- Carries the pivot stock of an elevator on an underwater vehicle, one each side.
- Datum: vehicle centre line, measured outward along the stock.
- Girder: 15 mm plate from 225 to 240, with a 38 mm bore and three M5 threads on a 54 mm circle. The housing goes in from inboard.
- Stock: 20 mm diameter.
- Two plain flanged bushes, pushed in from the ends: 25 mm seat, 20 mm long, flange 3 mm thick.
- Room along the stock, bush flanges included: 142.9 to 269.5, between a set collar and the elevator's root.
- Load: 250 N across the stock at 540.
- Slow swinging, 25 degrees each way, in sea water.
- Two a year.

The elevator overhangs far outboard, so the bushes must stand well apart. I make the housing 120 mm long, from 146 to 266, which puts their middles 100 mm apart. The outer bush then carries 250 × 384/100 = 960 N, or 2.4 MPa on 20 × 20 mm, low enough for a plastic bush running in water.

It is turned from 6061-T6. The register and both 25 mm seats are cut in one chucking, because bushes out of line would pinch the stock.

The body is 37.94 mm across, for a close fit in the girder. A flange of 68 × 8 mm bears on the girder's inboard face and takes three M5 screws. Inboard of it, the inner bush's 710 N acts 61 mm away: 43 N·m on a 38/25 mm tube is 10 MPa.

Small chamfers lead the bushes in. The outside is hard anodised and the fits are masked.

The model, in OpenSCAD:

```openscad
// Bush housing.

$fn = 96;

TAIL_GIRDER_X = 225;
HOUSING_Z = [146, 266];
HOUSING_R = 19;
HOUSING_FLANGE_T = 8;
HOUSING_FLANGE_R = 34;
HOUSING_BOLT_CIRCLE = 54;
HOUSING_SCREWS = 3;
BUSH_R = 12.5;
CLEARANCE = 5.5;  // M5
CHAMFER = 0.5;
LEAD_IN = 1;
eps = 0.01;

r = HOUSING_R - 0.03;
flange = TAIL_GIRDER_X - HOUSING_FLANGE_T;

// Places on a bolt circle.
module bolt_circle(diameter, count, z, start = 45) {
    for (k = [0 : count - 1])
        rotate([0, 0, start + 360 * k / count])
            translate([diameter / 2, 0, z])
                children();
}

module housing() {
    rotate_extrude()
        polygon([
            [BUSH_R, HOUSING_Z[0] + CHAMFER],
            [BUSH_R + CHAMFER, HOUSING_Z[0]],
            [r - CHAMFER, HOUSING_Z[0]],
            [r, HOUSING_Z[0] + CHAMFER],
            [r, flange],
            [HOUSING_FLANGE_R - CHAMFER, flange],
            [HOUSING_FLANGE_R, flange + CHAMFER],
            [HOUSING_FLANGE_R, TAIL_GIRDER_X],
            [r, TAIL_GIRDER_X],
            [r, HOUSING_Z[1] - LEAD_IN],
            [r - LEAD_IN, HOUSING_Z[1]],
            [BUSH_R + CHAMFER, HOUSING_Z[1]],
            [BUSH_R, HOUSING_Z[1] - CHAMFER]
        ]);
}

difference() {
    housing();
    bolt_circle(HOUSING_BOLT_CIRCLE, HOUSING_SCREWS, flange - eps, 90)
        cylinder(d = CLEARANCE, h = HOUSING_FLANGE_T + 2 * eps);
}
```
